Please design the half clamp that holds an arm tube between the two frame plates of a spraying drone. Two identical halves close round each tube, one against each plate.

Datum: the tube's axis and the clamp's inner end.
- Tube: 34.925 mm outside.
- Plate face: 20 mm from the axis.
- Plate holes, as (across, along): 3.4 mm at (22, 8) and (-22, 41); 6.4 mm, which clear screw heads, at (-22, 8) and (22, 41).
- Locating pins with 4 m6 shanks, 4 mm long, enter from the plate at (0, 7) and (0, 47) and must reach into the tube.

The tube is pushed up with 100 N, 609 mm beyond the clamp's middle. It works outdoors, among crop sprays. We need 80,000 a year.

The load is 100 N x 609 mm = 61 N·m, so the clamp wants length: 54 mm, which also covers both pins. Everything that matters in the section is constant along the tube, so I extrude it in 6061-T6, saw it, and drill across.

The half is 52 mm wide. It stops 0.4 mm short of the tube's axis, so two halves stay 0.8 mm apart and the screws squeeze the tube, not each other. Over the tube 2.5 mm of metal remains. Hollows on both sides save mass and leave 7 mm columns for the screws.

Each half passes two M3 screws, whose heads sit in the plate's 6.4 mm holes, and is tapped for the two that come from the other half. The same tapped columns take the plate's screws from outside. This diagonal pattern lets one part serve above and below. The pin holes are reamed to 3.98 mm for a press fit, and break through into the bore.

CAD program (CadQuery, mm):

```python
"""Root clamp."""

import math
import cadquery as cq

M3_CLEAR = 3.4
PITCH = {2.5: 0.45, 3: 0.5, 4: 0.7, 5: 0.8}
FIXED_D = 34.925
SADDLE_H = 20
SADDLE_W = 52
SADDLE_L = 54
SADDLE_GAP, SADDLE_BOLTS = 0.4, ((-22, 8), (22, 41))  # each half passes two screws, and is tapped for the other two and for its plate
DOWELS = (7, 47)
DOWEL_D = 4


def tan(degrees):
    return math.tan(math.radians(degrees))


def outline(points):
    """The lines and arcs through corners (x, y, radius), in order."""
    spots = [cq.Vector(x, y, 0) for x, y, _ in points]
    wire = cq.Workplane("XY")
    for k, here in enumerate(spots):
        radius = points[k][2]
        back = (spots[k - 1] - here).normalized()
        on = (spots[(k + 1) % len(spots)] - here).normalized()
        half = back.getAngle(on) / 2
        reach = radius / math.tan(half)
        start = here + back * reach
        middle = here + (back + on).normalized() * (radius / math.sin(half) - radius)
        end = here + on * reach
        wire = wire.lineTo(start.x, start.y) if k else wire.moveTo(start.x, start.y)
        wire = wire.threePointArc((middle.x, middle.y), (end.x, end.y))
    return wire.close()


def bore(at, way, d, depth, tap=0, thread=0):
    """A drilled hole along Y (way is 1 or -1); depth is that of its full diameter, threads are left at their major diameter."""
    if tap:
        mouth = [(0, -0.3), (tap / 2, -0.3), (tap / 2, thread), (d / 2, thread)]
    else:
        mouth = [(0, -0.3), (d / 2, -0.3)]
    profile = [*mouth, (d / 2, depth), (0, depth + d / 2 / tan(59))]
    return (
        cq.Workplane("XY", origin=at)
        .polyline([(x, way * y) for x, y in profile])
        .close()
        .revolve(360, (0, 0, 0), (0, 1, 0))
    )


def tapped(at, way, size, thread):
    return bore(at, way, size - PITCH[size], thread + 2 * PITCH[size], size, thread)


SADDLE_BORES = []
for x, along in SADDLE_BOLTS:
    SADDLE_BORES += [
        bore((x, SADDLE_H, along), -1, M3_CLEAR, SADDLE_H),
        tapped((-x, SADDLE_GAP, along), 1, 3, 11),
        tapped((-x, SADDLE_H, along), -1, 3, 7.2),
    ]
SADDLE_BORES += [bore((0, SADDLE_H, along), -1, DOWEL_D - 0.02, 5) for along in DOWELS]


# Half a root clamp; the two halves stay apart, so that the bolts squeeze the tube.
clamp = (
    cq.Workplane("XY")
    .center(0, (SADDLE_H + SADDLE_GAP) / 2)
    .rect(SADDLE_W, SADDLE_H - SADDLE_GAP)
    .extrude(SADDLE_L)
    .edges("|Z")
    .fillet(0.6)
    .cut(cq.Workplane("XY").circle(FIXED_D / 2).extrude(SADDLE_L))
)
for way in (1, -1):
    pocket = outline([
        (way * 7, SADDLE_H - 1.7, 0.4),
        (way * 19, SADDLE_H - 1.7, 0.8),
        (way * 19, 6, 0.4),
        (way * 14.5, 13.5, 12),
    ])
    clamp = clamp.cut(pocket.extrude(SADDLE_L))

for tool in SADDLE_BORES:
    clamp = clamp.cut(tool)

result = clamp
```
